At each side of a drone's camera cradle, an upright part holds the tilt bearing at the end of a fork. Take the tilt axis as datum, x forward and z up. The fork's two horizontal plates lie at z = 14 and z = -8, end 5 mm behind the axis, and have slots for 8 mm tabs centred at x = -13; a screwed spacer beside the tabs draws them together. The flanged bearing is 6 mm outside and 2.5 wide. It carries up to 4 N downward, and on one side about 50 N at most fore and aft from a pushrod. The cradle passes 3.5 mm inboard. 2,000 a year.

The bearing sits ahead of the fork's end, so this part has to reach out from between the two plates. A flat 2 mm plate does that and takes little of the 3.5 mm beside the cradle, where the bearing stands out by 1 mm.

It starts 21 mm behind the axis and ends in a rounded nose 7 mm ahead of it. That leaves 4 mm of material in front of the bearing and 5 mm below. The hole is 6.04 mm, so that the bearing can be bonded in.

One tab above and one below enter the fork, and the spacer's screws pinch the plate between them. The long edges against the fork's plates, not the tabs alone, keep it from rocking when the pushrod pulls. I rout it from phenolic laminate. It has no handed features, so the same piece fits both sides.

The part in build123d (millimetres):

```python
"""Pivot plate. Origin on the tilt axis; x forward, y up (the brief's z), thickness along z."""

from build123d import *

BOND = 0.04  # room for retaining compound or epoxy in a bonded seat
SHEET = 2
TAB = 8
RELIEF = 1.6
PIVOT_D = 6
PIVOT_SEAT_D = PIVOT_D + BOND
FRAME_TOP, FRAME_GAP = -2.5, 22  # underside of the top plates
FRAME_LOW = FRAME_TOP - FRAME_GAP
FORK_TAB_X = 63
FORK_PLATE_X = (55, 71)
FORK_NOSE = 7
TILT_X, TILT_Z = 76, -16.5  # the tilt axis, from the same origin as FRAME_TOP, FORK_TAB_X and FORK_PLATE_X


def rounded_outline(corners):
    """A sketch through corners (x, y, radius)."""
    with BuildSketch() as outline:
        with BuildLine():
            Polyline([c[:2] for c in corners], close=True)
        make_face()
        for x, y, radius in corners:
            if radius:
                fillet(outline.vertices().sort_by_distance((x, y, 0))[0], radius)
    return outline.sketch


def holes(places, d):
    with Locations(*places):
        Circle(d / 2, mode=Mode.SUBTRACT)


def tabs(places, angle):
    """Tabs on an edge, pointing along +y turned by angle, relieved at their roots."""
    with Locations(*[Pos(x, y) * Rot(0, 0, angle) for x, y in places]):
        Rectangle(TAB, 2 * SHEET)
        holes([(s * (TAB + RELIEF) / 2, 0) for s in (-1, 1)], RELIEF)


rear, front = (x - TILT_X for x in FORK_PLATE_X)
low, top = FRAME_LOW - TILT_Z, FRAME_TOP - TILT_Z
with BuildPart() as plate:
    with BuildSketch():
        add(rounded_outline([(rear, low, 0), (FORK_NOSE, low, 6), (FORK_NOSE, 6, 6), (front + 2, top, 2), (rear, top, 0)]))
        Circle(PIVOT_SEAT_D / 2, mode=Mode.SUBTRACT)
        tabs([(FORK_TAB_X - TILT_X, top)], 0)
        tabs([(FORK_TAB_X - TILT_X, low)], 180)
    extrude(amount=SHEET)

result = plate.part
```
